One of the windings of a 36-tooth outrunner motor with 21 pole pairs. 27,000 a year are needed in this winding direction.

- Tooth: 3.7 wide and 5.4 high over its epoxy, with 7.7 mm of length between yoke (radius 41.2) and tip (48.9).
- Neighbouring teeth stand at 10° to each side and carry coils just as large.
- Twelve coils in series make a phase, joined in delta. The motor should turn at 87 rpm/V before controller timing. Each tooth carries about 27.6 µWb; the winding factor is 0.933.
- Both wire ends leave at the yoke, on the propeller side, one on each side of the tooth.
- Current: about 15 A for ten minutes in propeller wash, more for three. The wire may near 200 °C.
- Resistance as low as the room allows.

Turns come first. 87 rpm/V is 0.110 V s, and one turn on twelve teeth gives 21 × 12 × 0.933 × 27.6 µWb = 0.0065 V s, so the coil has 17.

Both ends must lie at the yoke, which calls for two layers: eight turns out, nine back. Nine turns at a pitch of 0.78 take 7.6 of the 7.7 mm. That fixes the wire at 0.7 mm copper, 0.74 over its 220 °C enamel. The inner eight spread over the same length.

The coil is then 6.7 wide. Next to the yoke there are 7.2 mm per tooth, so about 0.5 stays free between neighbours. A full third layer would not fit.

The wire is wound straight onto the tooth and varnished there. Its inner bends have a radius of 1.1. One coil takes about 0.4 m of wire, or 18 mΩ cold.

The model, in CadQuery:

```python
"""Coil, on a tooth along +X. x = 0 is the middle of the first turn, 41.6 from the motor's axis; z = 0 is the middle of the stack, and +Z points to the propeller."""

import math
import cadquery as cq

SHEETS = 25
SHEET_T = 0.2
CORE_H = SHEETS * SHEET_T
TOOTH_W = 3.3
EPOXY_T = 0.2  # on both ends of the stack and in its slots; the tooth faces stay bare
WIRE_D = 0.74  # over the enamel
INNER_TURNS = 8  # spread over the length of the outer layer
OUTER_TURNS = 9
TURN_PITCH = 0.78  # outer layer
INNER_PITCH = TURN_PITCH * (OUTER_TURNS - 1 / 4) / (INNER_TURNS - 1 / 4)
LAYER_STEP = 0.75
COIL_SIDE = TOOTH_W / 2 + EPOXY_T + WIRE_D / 2  # inner layer
COIL_R = 1.1
COIL_END = CORE_H / 2 + COIL_R  # the wire bends only once it has passed the tooth's edge
TAIL_H = 2  # both ends lie next to the yoke and point to the rotor side


def coil_sides():
    """The wire's straights as (from, to, radius of the bend after), X along the tooth.

    It runs out in the first layer and back in the second, and moves on by a quarter pitch in each bend.
    """
    corners = [(COIL_SIDE, TAIL_H, 0)]
    for turn in range(INNER_TURNS + OUTER_TURNS):
        lift = LAYER_STEP * (turn >= INNER_TURNS)
        side, end = COIL_SIDE + lift, COIL_END + lift
        next_side = COIL_SIDE + LAYER_STEP * (turn + 1 >= INNER_TURNS)
        corners += [(y, z, COIL_R + lift) for y, z in ((side, -end), (-side, -end), (-side, end), (next_side, end))]
    corners[-2:] = [(-COIL_SIDE - LAYER_STEP, TAIL_H, 0)]
    sides = []
    for k, (a, b) in enumerate(zip(corners, corners[1:])):
        x = min(k * INNER_PITCH, (len(corners) - 2 - k) * TURN_PITCH) / 4
        start, end = cq.Vector(x, *a[:2]), cq.Vector(x, *b[:2])
        way = (end - start).normalized()
        sides.append((start + way * a[2], end - way * b[2], b[2]))
    return sides


sides = coil_sides()
wire = [cq.Edge.makeLine(*sides[0][:2])]
for (a, b, r), (c, d, _) in zip(sides, sides[1:]):
    way, next_way = (b - a).normalized(), (d - c).normalized()
    step = c.x - b.x
    reach = math.sqrt(2 * r * r + step * step / 2) - r  # two arcs that meet smoothly
    middle = (b + c + (way - next_way) * reach) * 0.5
    arc = cq.Edge.makeTangentArc(b, way, middle)
    wire += [arc, cq.Edge.makeTangentArc(middle, arc.tangentAt(1), c), cq.Edge.makeLine(c, d)]

result = (
    cq.Workplane("YX", origin=(0, COIL_SIDE, TAIL_H))
    .circle(WIRE_D / 2)
    .sweep(cq.Wire.assembleEdges(wire), transition="transformed")
)
```
